Our circulator's rotor runs in the heating water. This part keeps that water, at 10 bar and 2 to 110 °C, out of the stator, and the motor's field must pass through it. Measure back from its front sealing face.

- Casing: an 86 × 2.5 mm O-ring presses on the front face, inside a 98 mm bore. Pressure within the ring pushes back with 6,500 N.
- Support ring: aluminium, shaped to back the front end from 46.06 to 95.7 mm diameter, as far as 8.5 mm.
- Bearing plate: a 45.12 mm cup, pressed in; it ends at 13.5 mm. It must keep the rotor in a dismounted motor.
- Stator: 46.2 mm bore, 27 to 67 mm.
- Rotor: 44 mm across, 21 to 73 mm, with 0.7 mm of backward float. Leave at least 0.3 mm of water round it.
- Rear bearing holder: stainless, 24 mm body; its 25.6 mm collar ends at 86 mm. It is laser-welded to this part.

The motor housing closes the space at 89.5 mm. Plan for 100,000 a year.

Between rotor and stator there is (46.2 − 44) / 2 = 1.1 mm. I give 0.5 mm to the wall, 0.5 mm to water and 0.1 mm to air. Stainless 304 is strong enough at that thickness, barely magnetic and does not rust.

The can is deep drawn in stages. Its mouth is ground to 45.06 mm for the first 14 mm, so the bearing plate presses in 0.06 mm tight. The wall there is 0.47 mm, and hoop stress is 1.0 × 22.5 / 0.47 = 48 N/mm². Along the stator the tube swells by only about 0.005 mm, so it stays clear.

A 95.4 mm flange gives the O-ring a flat face. From 80 mm diameter a shallow cone leads into the tube. Sheet this thin could not carry 6,500 N alone, so flange and cone lie against the support ring.

The tail narrows to a 24.1 mm hole. The holder's collar sits inside the tail, so pressure pushes the collar onto the metal. That alone would not seal: a laser weld all round the hole closes the 0.05 mm gap and keeps the water in. The tail's bends still need a pressure test.

The part in OpenSCAD (millimetres):

```openscad
// Rotor can.

$fn = 192;

RIM_D = 96;
CAN_T = 0.5;
CAN_BORE = 45;
CAN_FLAT = 40;
CAN_CONE = 4.5;
CAN_TUBE = 76.5;
CAN_L = 86;
MOUTH_D = CAN_BORE + 0.06;  // sized to take the bearing plate
MOUTH_L = 14;
HOLDER_D = 24;
HOLDER_COLLAR = 25.6;
// r, z, bend radius
CAN = [
    [RIM_D / 2 - 0.3, 0],
    [CAN_FLAT, 0, 3],
    [CAN_BORE / 2, CAN_CONE, 2],
    [CAN_BORE / 2, CAN_TUBE, 7],
    [HOLDER_COLLAR / 2 + 0.7, CAN_L, 1.5],
    [HOLDER_D / 2 + 0.05, CAN_L]
];

ARC_STEPS = 16;
eps = 0.01;

// Direction of travel from a to b, and the unit normal to its right
function heading(a, b) = atan2(b[1] - a[1], b[0] - a[0]);
function right(h) = [sin(h), -cos(h)];

// Arc at corner b, moved d to the right of the line
function bend(a, b, c, d) =
    let (
        h = heading(a, b),
        u = [cos(h), sin(h)],
        g = heading(b, c),
        v = [cos(g), sin(g)],
        turn = atan2(cross(u, v), u * v),
        s = sign(turn),
        r = b[2],
        centre = [b[0], b[1]] - r * tan(abs(turn) / 2) * u - s * r * right(h)
    )
    [for (k = [0 : ARC_STEPS]) centre + (s * r + d) * right(h + turn * k / ARC_STEPS)];

// Line through the points with rounded corners, moved d to its right
function path(p, d) =
    let (n = len(p) - 1)
    concat(
        [[p[0][0], p[0][1]] + d * right(heading(p[0], p[1]))],
        [for (i = [1 : n - 1]) each bend(p[i - 1], p[i], p[i + 1], d)],
        [[p[n][0], p[n][1]] + d * right(heading(p[n - 1], p[n]))]
    );

function reversed(l) = [for (i = [len(l) - 1 : -1 : 0]) l[i]];

// Sheet that follows a line of (r, z) round the z axis.
module drawn(points, thickness) {
    rotate_extrude()
        polygon(concat(path(points, 0), reversed(path(points, thickness))));
}

difference() {
    drawn(CAN, CAN_T);
    translate([0, 0, -eps])
        cylinder(d = MOUTH_D, h = MOUTH_L + eps);
}
```
